The side wall of our cart is 1.5 mm steel sheet. Near each end its lower edge steps up from 86 to 140 mm above the floor, to pass over the bumper. That leaves an upright free edge 54 mm high, which a shoe can bend and past which one sees into the cart. Design a small piece that stiffens this corner and closes it.

From the cart's centre, the wall's inner face is at y = 423.5 and the free edge at x = 598. Bumper parts begin at x = 603. A castor sweeps a radius of 104 mm about x = 480, y = 290. There is no load but kicks; the floor is often wet. All four corners of the cart need one, so 40 a year.

A sheet edge bends easily because nothing stands square to it, so the piece is a flat plate across the edge, welded along its full 54 mm. It is laser-cut from the same 1.5 mm DC01 as the wall, which suits the weld. Bare, it would rust over a wet floor, so it is painted together with the wall after welding.

At the top it reaches 45 mm inward and hides the gap behind the step. From there it slopes down to 4 mm at the bottom. Both ends of the slope are cut 4 mm blunt, because a sharp point would burn away in welding or catch a hand.

Set flush with the free edge, it stays 5 mm behind the nearest bumper part. Its inner corner is about 146 mm from the castor's axis, so the castor passes with some 42 mm to spare. Being flat, it can be turned over and fits all four corners.

The model, in build123d:

```python
"""Skirt gusset."""

from functools import cache
from build123d import *

SKIRT_T = 1.5
SKIRT_Z, SKIRT_END_Z, GUSSET_W = 86, 140, 45


@cache
def make_skirt_gusset():
    """Closes the skirt's lower corner behind a bumper. X runs inward from the wall's inner face, Y is the height above the floor."""
    with BuildPart() as gusset:
        with BuildSketch():
            Polygon((0, SKIRT_Z), (4, SKIRT_Z), (GUSSET_W, SKIRT_END_Z - 4), (GUSSET_W, SKIRT_END_Z), (0, SKIRT_END_Z), align=None)
        extrude(amount=SKIRT_T)
    return gusset.part


result = make_skirt_gusset()
```
